An instrument cabinet has a welded steel frame and a slide-out equipment tray at floor level. This cross member ties the frame together at the front, and the tray rests on it.

- It closes the gap between two side rails, whose inner faces are 552 mm apart.
- Its underside lies on the floor sheet and its top is level with the rails, 40 mm higher.
- The loaded tray weighs about 50 kg. When it is drawn out, take all of that at mid-span; sag at most 0.5 mm.
- The tray has two 5.5 mm holes, 262 mm either side of the middle. It must be held down there from above, and be released with a hand tool.
- Dry indoor use; 20 a year.

The height is fixed at 40 mm and the ends are welded, so I take S235 square tube, 40 × 40 × 4, sawn to 552 mm. It is stiff both ways and gives the tray a flat top.

With 490 N at mid-span the moment is 490 × 552 / 4 = 67,600 N mm. Over a section modulus of 6,000 mm³ that is 11 MPa, and the sag is under 0.1 mm. Strength would allow a thinner wall, but the tray's screws decide: two M4 threads are tapped straight through the 4 mm wall, with more than five turns each, so no nuts are needed inside a closed tube. They lie 14 mm from the ends.

The part in CadQuery (millimetres):

```python
"""Tray tube. Its length runs along z, with the origin at its middle; the top, on which the tray rests, looks toward -y."""

import cadquery as cq

HALF = 318
SKIN = 2
TUBE, TUBE_WALL = 40, 4
INSIDE = HALF - SKIN
BETWEEN = 2 * (INSIDE - TUBE)
TUBE_R = TUBE_WALL
TRAY_SCREWS = [(0, y) for y in (-262, 262)]


def square_tube(length):
    return (
        cq.Workplane("XY")
        .box(TUBE, TUBE, length)
        .edges("|Z")
        .fillet(TUBE_R)
        .faces(">Z")
        .workplane()
        .rect(TUBE - 2 * TUBE_WALL, TUBE - 2 * TUBE_WALL)
        .cutThruAll()
    )


def tray_tube_cuts():
    return (
        cq.Workplane("XZ", origin=(0, -TUBE / 2, 0))
        .pushPoints(TRAY_SCREWS)
        .circle(4 / 2)
        .extrude(-TUBE_WALL)
    )


result = square_tube(BETWEEN).cut(tray_tube_cuts())
```
